An inspection window in a sheet-metal front needs a neat coloured border, which also holds the pane. You design the upright strip, used on the left and right edges: 240 a year.

The opening is 124.5 mm wide and 198.5 mm high. Measure from its edge and from the back of the front sheet. The pane lies parallel to the sheet, with its front face 7 mm behind the sheet's back. It is 121.5 × 195.5 × 3 mm, centred on the opening, and weighs about 85 g.

Behind the sheet there is 3.8 mm of flat face outside the opening's edge before a bend begins. At top and bottom the strip meets a horizontal border strip of equal depth at a right angle, and these corners must close without a visible step. The border must hide the pane's fixed edge from the operator. No screw may show.

The strip spans the 7 mm between sheet and pane and is seen from the front, so its section does most of the work. It is 12.5 mm wide and 7 mm deep. Of that, 3.5 mm lies behind the sheet as a bonding face, inside the 3.8 mm available. The other 9 mm reaches into the opening and slopes back by 6 mm, ending in a 1 mm land. Its back overlaps the pane by 7.5 mm, which hides the glue and gives it a wide seat.

I saw it from bevelled 6063-T6 strip with 45° mitres, 205.5 mm long over the points. The mitre lets the slopes of upright and horizontal strips run into each other at the corners. Powder coating gives the colour.

Both ends are alike, so the same piece turned over serves the other side. Adhesive holds sheet, strip and pane together, and no screw shows.

The model, in CadQuery:

```python
"""Window stile."""

import cadquery as cq

WINDOW_Z = (357, 555.5)
STRIP_LAP, STRIP_W, STRIP_T, STRIP_LAND = 3.5, 9, 7, 1
STRIP_SECTION = [(-STRIP_LAP, 0), (0, 0), (STRIP_W, STRIP_T - STRIP_LAND), (STRIP_W, STRIP_T), (-STRIP_LAP, STRIP_T)]

WINDOW_H = WINDOW_Z[1] - WINDOW_Z[0]
length = WINDOW_H

reach = length / 2 + STRIP_LAP
strip = cq.Workplane("XY").workplane(offset=-reach).polyline(STRIP_SECTION).close().extrude(2 * reach)
for end in (-1, 1):
    mitre = (
        cq.Workplane("XZ")
        .polyline([(-STRIP_LAP, end * reach), (STRIP_W, end * (length / 2 - STRIP_W)), (STRIP_W, end * reach)])
        .close()
        .extrude(-STRIP_T)
    )
    strip = strip.cut(mitre)

result = strip
```
